Two free links run down the back of each robot shin, on bearings at both ends. They need a tie that keeps them parallel and square to each other. No drive torque passes through it, but a landing on the foot's outer edge pushes one link up and the other down by about 60 N.

The links' inner faces are 44 mm apart. Taking the upper pivot as datum, the tie's mid-plane lies 8.5 mm behind the pivots' line. Each link is 1.9 mm thick, with 2.2 mm holes at 13 and 71 mm below, and at 42 mm a notch open to the rear, 10.3 mm wide, for 3.04 mm sheet. Knee and ankle leave you the stretch from 8 to 77 mm.

Weight low on the leg has to be swung at every step, so keep it light. Quantity: two a year.

A force up on one link and down on the other shears the tie in its own plane, and diagonals resist that with little metal. I cut windows into a plate 44 mm wide and 64 mm high, and leave two crossed diagonals and a middle bar, each 3.2 mm wide. About half of the solid plate's 23 g goes.

At 60 N of shear a diagonal carries less than 100 N even if it works alone: under 10 MPa on 3.2 x 3.04 mm.

The side rails are 3.5 mm wide, too narrow for a screw's thread. The ends are therefore solid bands 6 mm high, and the M2 edge threads run into them at 13 and 71 mm. The middle bar meets the 10 mm tabs that sit in the links' notches.

The sheet is 3.04 mm 6061-T6, as the notches and edge threads need. The laser cuts windows and outline in one go, so the lightening costs no extra set-up.

CAD program (build123d, mm):

```python
"""Shin truss."""

import math
from functools import cache
from build123d import *

LINK = 1.9
THICK = 3.04
PITCH = {2: 0.4, 2.5: 0.45, 3: 0.5}
EDGE_THREAD = 5.2  # M2 threads in the edges of thick plates leave 0.5 of wall, so they are tapped in a jig
TAB = 10
CORNER = 1
LEG_SERVO_H = 35
HORN_RISE = 4.5
LEG_HORN_FACE = LEG_SERVO_H / 2 + HORN_RISE
LINK_L = 88
PANELS = {"Thigh cover": (-6.5, (-6, -76), (-10, -69)), "Thigh truss": (12, (-31.5, -79.5), (-34.5, -76.5)),
          "Shin cover": (-10.5, (-29, -72), (-33, -68)), "Shin truss": (8.5, (-10, -74), (-13, -71))}
TRUSS_RAIL, TRUSS_END, TRUSS_BAR = 3.5, 6, 3.2
X = Vector(1, 0, 0)


def tab(at, toward, sheet, width=TAB):
    with Locations(Pos(*at) * Rot(0, 0, toward)):
        Rectangle(2 * sheet, width)


def drilled_depth(d, thread):
    return thread + 2 * PITCH[d]


@cache
def blind_thread(d, thread):
    """What the tap and its drill take away, from z = 0 down."""
    core, depth = (d - PITCH[d]) / 2, drilled_depth(d, thread)
    with BuildPart() as hole:
        with BuildSketch(Plane.XZ):
            Polygon((0, 0), (0, -depth - core / math.tan(math.radians(59))), (core, -depth), (core, -thread), (d / 2, -thread), (d / 2, 0), align=None)
        revolve(axis=Axis.Z)
    return hole.part


def tap_into(points, outward, d=2, thread=EDGE_THREAD):
    with Locations(*[Plane(p, z_dir=outward).location for p in points]):
        add(blind_thread(d, thread), mode=Mode.SUBTRACT)


def panel(name, truss=False):
    """Lies between a pair of links and makes them one frame."""
    _, (top, bottom), screws = PANELS[name]
    middle, wide, high = (top + bottom) / 2, 2 * (LEG_HORN_FACE - TRUSS_RAIL), top - bottom - 2 * TRUSS_END
    with BuildSketch() as windows:
        Rectangle(wide, high)
        for slope in (math.degrees(math.atan2(high, wide)), -math.degrees(math.atan2(high, wide)), 0):
            Rectangle(2 * LINK_L, TRUSS_BAR, rotation=slope, mode=Mode.SUBTRACT)
        fillet(vertices(), CORNER)
    with BuildPart() as plate:
        with BuildSketch():
            with Locations((0, middle)):
                RectangleRounded(2 * LEG_HORN_FACE, top - bottom, CORNER / 2)
                if truss:
                    add(windows.sketch, mode=Mode.SUBTRACT)
            for s in (1, -1):
                tab((s * LEG_HORN_FACE, middle), 0, LINK)
        extrude(amount=THICK)
        for s in (1, -1):
            tap_into([(s * LEG_HORN_FACE, y, THICK / 2) for y in screws], s * X)
    return plate.part


@cache
def make_shin_truss():
    return panel("Shin truss", truss=True)


result = make_shin_truss()
```
